A grinding head nods on two steel pins, one at each side. We need the bearing between pin and arm.

- Pin: 16 mm, hardened steel.
- Arm: 20 mm thick steel with a 22 H7 hole. One bearing goes in from each face, so each has 10 mm of depth.
- Datum: the arm's face. A steel face lies 2.5 mm outside it and must not rub on the arm.
- The pins of the two sides can be up to 0.15 mm out of line.
- Motion: slow nodding, 7 degrees one way and 10 the other, as the floor changes.
- Load: up to 720 N across the pin, when the machine pushes against a wall while its tool is at peak torque.
- Wet, gritty dust, and no planned greasing.
- Four per machine, 240 a year.

Slow nodding under 720 N is light duty: 720 / (16 × 9.5) = 4.7 MPa. Grit and the lack of grease matter more, so I choose solid phosphor bronze, which stands dirt and has no thin lining to wear through. At 240 a year it is turned from bar.

The sleeve is 9.5 mm long, so two of them in the arm don't touch. It is 22.06 mm outside for a press fit, with a 0.5 mm lead-in chamfer.

A flange, 30 mm across and 2 mm thick, keeps the neighbouring steel off the arm and takes side thrust. It leaves 0.5 mm free in the 2.5 mm gap.

I bore it to 16.25 mm. Pressing closes this by about 0.06, leaving 0.19 mm on the pin. That is loose for a bearing, but it lets both sides turn when the pins are 0.15 mm out of line.

CAD program (build123d, mm):

```python
"""Pivot bush."""

from build123d import *

LEAD = 0.5  # lead-in chamfer
PIVOT_D = 16
BUSH_D = 22
BUSH_L = 9.5
BUSH_FLANGE_D = 30
BUSH_FLANGE_T = 2


def rod(d, z0, z1, at=((0, 0),), mode=Mode.ADD):
    with Locations(*[(x, y, (z0 + z1) / 2) for x, y in at]):
        Cylinder(d / 2, abs(z1 - z0), mode=mode)


def bore(d, z0, z1, at=((0, 0),)):
    rod(d, z0, z1, at, Mode.SUBTRACT)


def rims(part, *circles):
    """The round edges about the z axis with the given diameters and heights."""
    return [e for e in part.edges().filter_by(GeomType.CIRCLE) for d, z in circles
            if abs(2 * e.radius - d) < 0.01 and (e.arc_center - Vector(0, 0, z)).length < 0.01]


tight, running = BUSH_D + 0.06, PIVOT_D + 0.25  # pressing closes the bore by 0.06
with BuildPart() as p:
    rod(BUSH_FLANGE_D, -BUSH_FLANGE_T, 0)
    rod(tight, 0, BUSH_L)
    bore(running, -BUSH_FLANGE_T, BUSH_L)
    chamfer(rims(p, (tight, BUSH_L), (running, -BUSH_FLANGE_T), (BUSH_FLANGE_D, -BUSH_FLANGE_T)), LEAD)

result = p.part
```
